Link a ball screw's nut to the saddle that it drives, on a machine axis that reverses all day.

- Datum: the saddle's flat top and the screw's axis, 30 mm above it.
- The nut's body is 40 mm in diameter and 52 long. Its flange is 62 mm in diameter, with flats 44 mm apart above and below that keep it clear of the saddle, and 12 mm thick, with four M5 holes on a 51 mm circle, 30 degrees above and below the horizontal.
- At the end of travel a bearing housing comes within 60 mm of the flange's seat, on the body's side.
- There are 40 mm free above the axis, up to a cable, and 145 to each side.
- The saddle is a 20 mm aluminium plate, open to screws from below.
- Peak thrust is 2,078 N either way.
- 300 a year.

Thrust acts 30 mm above the saddle, so the block must resist tipping as well as sliding. That is 62 N m. Four M8 screws come up through the saddle, 28 mm apart along the axis and 70 across. The worst pair sees about 740 N each, little for M8.

The block is 50 mm long. The nut's body then stands out 2 mm behind it, and 8 mm remain to the housing at the end of travel. It is 90 mm wide to take the screws outside the bore, and 56 high, which leaves 6 mm over the nut.

I mill it from 6061-T6: it moves with the axis, so mass counts, and the bore must run parallel to the foot. The 40 mm bore goes right through, with a lead-in chamfer on the flange's side, where four M5 threads 14 mm deep hold the nut. It is anodised.

The model, in FreeCAD:

```python
"""X nut block. Heights are from the machine's floor: the saddle's top is at z = 1291.4, and the screw's axis at y = 0, z = 1321.4.
The nut's flange seats on the face x = -230."""

import FreeCAD as App
import Part
from FreeCAD import Vector
from math import cos, radians, sin, tan

PITCH = {2.5: 0.45, 3: 0.5, 4: 0.7, 5: 0.8, 6: 1, 8: 1.25, 10: 1.5, 12: 1.75, 20: 2.5, 24: 3}  # ISO 261
LEAD_IN = 0.5


def grid(us, vs):
    return [(u, v) for u in us for v in vs]


def both(v, about=0):
    return (about - v, about + v)


def polar(r, angle, about=(0, 0)):
    return (about[0] + r * cos(radians(angle)), about[1] + r * sin(radians(angle)))


TOP = 1409
SHEET = 2
GROUND = 0.4  # what grinding takes off a seat of the welded base and bridge
STAY_T = 6
DECK_Z = (TOP - SHEET - STAY_T - 10, TOP - SHEET - STAY_T)
GIRDER = 60
GIRDER_Z = (DECK_Z[0] - GIRDER + GROUND, DECK_Z[0])
SADDLE_Z = (GIRDER_Z[0] - 60, GIRDER_Z[0] - 40)
X_NUT_X = -255
X_SCREW_Z = SADDLE_Z[1] + 30
X_NUT_BLOCK_SCREWS = grid(both(14, X_NUT_X), both(35))
X_NUT_SCREWS = [polar(25.5, a, (0, X_SCREW_Z)) for a in (30, 150, 210, 330)]


def seat(mouth, way, depth, d):
    """A fitting bore with a lead-in chamfer at its mouth."""
    lead_in = Part.makeCone(d / 2 + LEAD_IN, d / 2, LEAD_IN, mouth, way)
    bore = Part.makeCylinder(d / 2, depth - LEAD_IN, mouth + way * LEAD_IN, way)
    return lead_in.fuse(bore)


def point_of(d):
    return d / 2 / tan(radians(59))


def tapped(mouth, way, depth, size):
    """A blind thread, drilled three pitches deeper."""
    core = round(size - PITCH[size] + 0.01, 1)
    deep = depth + 3 * PITCH[size]
    thread = Part.makeCylinder(size / 2, depth, mouth, way)
    drilled = Part.makeCylinder(core / 2, deep - depth, mouth + way * depth, way)
    tip = Part.makeCone(core / 2, 0, point_of(core), mouth + way * deep, way)
    return thread.multiFuse([drilled, tip])


X_NUT_SPAN = both(25, X_NUT_X)
block_top = X_SCREW_Z + 26

part = Part.makeBox(X_NUT_SPAN[1] - X_NUT_SPAN[0], 90, block_top - SADDLE_Z[1], Vector(X_NUT_SPAN[0], -45, SADDLE_Z[1]))
top_edges = [
    e for e in part.Edges
    if abs(e.CenterOfMass.z - block_top) < 1e-4 and abs(abs(e.CenterOfMass.y) - 45) < 1e-4
]
part = part.makeFillet(8, top_edges)

inward = Vector(-1, 0, 0)
up = Vector(0, 0, 1)
holes = [seat(Vector(X_NUT_SPAN[1], 0, X_SCREW_Z), inward, X_NUT_SPAN[1] - X_NUT_SPAN[0], 40)]
holes += [tapped(Vector(X_NUT_SPAN[1], y, z), inward, 14, 5) for y, z in X_NUT_SCREWS]
holes += [tapped(Vector(x, y, SADDLE_Z[1]), up, 17, 8) for x, y in X_NUT_BLOCK_SCREWS]

result = part.cut(holes)
Part.show(result)
```
